- Insulates an earthed steel tube, 20 mm outside, from the pulse windings round it: 1,000 V in use, 3 kV in test.
- Datum: the floor of the seat in the lower end plate, on the common axis.
- That seat is 24 mm across and 12 mm deep.
- The upper end plate has a 24 mm hole; its top face is at 117 mm.
- Between the plates lie windings of 25 mm bore and thin discs of 24.2 mm bore.
- The steel tube stands on the same floor, bonded inside, and runs on out of the top.
- It is pushed in from above through all of these; then resin is cast round it.
- Yearly need: 40.

The gap between the 20 mm tube and the 24 mm seats leaves under 2 mm for insulation, so it has to be dense and free of joints. Glass-epoxy wound on a mandrel gives that; a slit or lapped sheet would leave a path for the voltage.

The wound blank is turned to 23.9 mm, for a close fit in both plates. With a 20.2 mm bore the wall is 1.85 mm, so the 3 kV test stresses it at 3 / 1.85 = 1.6 kV/mm. The bore leaves 0.1 mm a side for adhesive.

It is 117 mm long, from the seat's floor to flush with the upper plate, so the insulation runs well past the windings at both ends. The leading end has a 0.5 mm chamfer to find its way through the discs.

The model, in CadQuery:

```python
"""Liner wrap, drawn upside down: Z = 0 is its upper end, and the end at Z = 117 stands on the seat's floor."""

import cadquery as cq

EDGE = 0.5  # edge break
PLAY = 0.1  # in close seats
END_T = 15
LEDGE = 3
SLEEVE_H = 90
WRAP_BORE = 20.2
WRAP_SEAT = 24
WRAP_L = SLEEVE_H + 2 * END_T - LEDGE

result = (
    cq.Workplane("XY")
    .circle((WRAP_SEAT - PLAY) / 2)
    .extrude(WRAP_L)
    .faces(">Z")
    .edges()
    .chamfer(EDGE)  # this end leads through the discs
    .faces("<Z")
    .workplane()
    .hole(WRAP_BORE)
)
```
